Each end of a gearbox's round steel shell meets an aluminium end piece, and the joint must keep grease in and water jets out (IP65).

- Shell and end piece are both 75 mm outside. The shell's 69 mm mouth has a chamfer of 0.5 mm, its outer edge one of 0.3 mm.
- The end piece has a spigot of 68.96 mm that enters the shell.
- The spigot stops on metal inside the shell, which always leaves a gap of 0.8 mm between the two outer faces. The seal fills this gap.
- The seal sees mineral grease and the warmth of a running motor, and nothing moves against it.
- It should stay centred while the joint is closed.
- Two joints in each gearbox: 6,000 seals a year.

Metal sets the gap, so the only thing to choose for the squeeze is the free thickness. A 1 mm sheet pressed to 0.8 mm is squeezed by a fifth, enough to seal on turned faces, and the screws cannot crush it further. But ordinary 1 mm sheet may be 0.2 mm thin, and would then not be squeezed at all. The sheet must be ordered at 1 ±0.1 mm, which keeps the squeeze between 11 and 27%.

The ring uses the whole face, 69 mm inside and 75 mm outside, so the band is 3 mm wide. Between the shell's two chamfers, 2.2 mm of it is pressed flat. The bore fits over the 68.96 mm spigot and centres it without a groove or glue. The outer edge is cut level with the shell. Rubber keeps its volume, so once squeezed it bulges about 0.5 mm past the shell, where nothing is in its way.

Nitrile stands grease and moderate heat. A flat ring needs no mould: it is cut from sheet with a steel-rule die, which is cheap to make and quick to run.

The part in CadQuery (millimetres):

```python
"""Gasket. As cut; it is squeezed by a fifth when the spigot meets the floor of its seat."""

import cadquery as cq

FRAME = 75
GASKET_T = 1
RING_SEAT_D = 69

outside = FRAME
bore = RING_SEAT_D
height = GASKET_T

result = cq.Workplane("XY").circle(outside / 2).circle(bore / 2).extrude(height)
```
